- It closes the motor end of a rotary actuator and holds the fixed half of its angle encoder.
- Datum: the actuator's axis and the housing's end face. Angles are seen from outside, from the motor lead.
- The housing is 60 mm across with a 48 mm bore. It has three M3 threads on a 54 mm circle at 90, 210 and 330°.
- A 12 mm tube turns on the axis and carries the encoder's ring. It ends 2.5 mm outside the end face and needs a plain bush, 14 across and 4 long.
- The encoder's fixed head is 34 mm across and must be concentric with the tube. Its back sits 2 mm inside the housing.
- The lead leaves by a socket for a 5 mm hole, 20.3 mm off the axis.
- Some actuators add a slip ring outside, on two M3 × 6 screws 15 mm off the axis at 90 and 270°. Its flange is 1.5 mm thick.
- 7,200 a year.

The encoder reads true only if its head and the tube share an axis. I therefore turn the seats for both in one clamping, together with the spigot that centres the cap in the housing. The material is 6061-T6, and the holes are drilled afterwards.

The rim is 3 mm thick and lies on the end face. A spigot, 0.06 mm smaller than the 48 mm bore, reaches 3 mm in. Its end has a recess 1 mm deep for the encoder's head, whose floor is 2 mm inside the housing as asked. From that floor a 14 mm seat takes the 4 mm bush. The last 1 mm narrows to 12.5 mm, which stops the bush and clears the tube.

The middle is thus 5 mm thick, enough for the slip ring's screws, which reach 4.5 mm in. Every cap gets those two threads, so one part serves all actuators.

The model, in CadQuery:

```python
"""Motor cap. The housing's end face lies at z = -68 and the outside looks to -Z; the motor lead is at +X, and 90 degrees at -Y."""

import cadquery as cq

CLEAR = {2: 2.4, 2.5: 2.9, 3: 3.4, 4: 4.5, 5: 5.5, 6: 6.6, 8: 9, 10: 11}  # ISO 273 medium
LEAD_HOLE = 5
HOUSING_D, HOUSING_END, HOUSING_BORE, CAP_BOLTS, CAP_T = 60, -68, 48, (54, 3, 90), 3
LINER_D = 12
LEAD_R = 20.3
ACTUATOR_END = HOUSING_END - CAP_T
LINER_BUSH = (14, 4)
ENCODER_HEAD_D = 34
SLIP_RING_BOLTS = [(0, -15), (0, 15)]

bore, bush, head = LINER_D / 2 + 0.25, LINER_BUSH[0] / 2, ENCODER_HEAD_D / 2 + 0.025
spigot, rim, floor = HOUSING_BORE / 2 - 0.03, HOUSING_D / 2, HOUSING_END + 2

# it centres both the encoder's head and the liner that carries its ring
cap = (
    cq.Workplane("XZ")
    .polyline([
        (bore, ACTUATOR_END),
        (rim, ACTUATOR_END),
        (rim, HOUSING_END),
        (spigot, HOUSING_END),
        (spigot, floor + 0.7),
        (spigot - 0.3, floor + 1),
        (head, floor + 1),
        (head, floor),
        (bush + 0.3, floor),
        (bush, floor - 0.3),
        (bush, floor - LINER_BUSH[1]),
        (bore, floor - LINER_BUSH[1]),
    ])
    .close()
    .revolve(360, (0, 0, 0), (0, 1, 0))
)

outside = cq.Workplane(cq.Plane(origin=(0, 0, ACTUATOR_END), xDir=(1, 0, 0), normal=(0, 0, -1)))
bolt_circle_d, bolt_count, bolt_start = CAP_BOLTS
cap = (
    cap.copyWorkplane(outside)
    .polarArray(bolt_circle_d / 2, bolt_start, 360, bolt_count)
    .hole(CLEAR[3])
    .copyWorkplane(outside)
    .pushPoints([(LEAD_R, 0)])
    .hole(LEAD_HOLE)
    .copyWorkplane(outside)
    .pushPoints(SLIP_RING_BOLTS)
    .hole(3)
)

result = cap
```
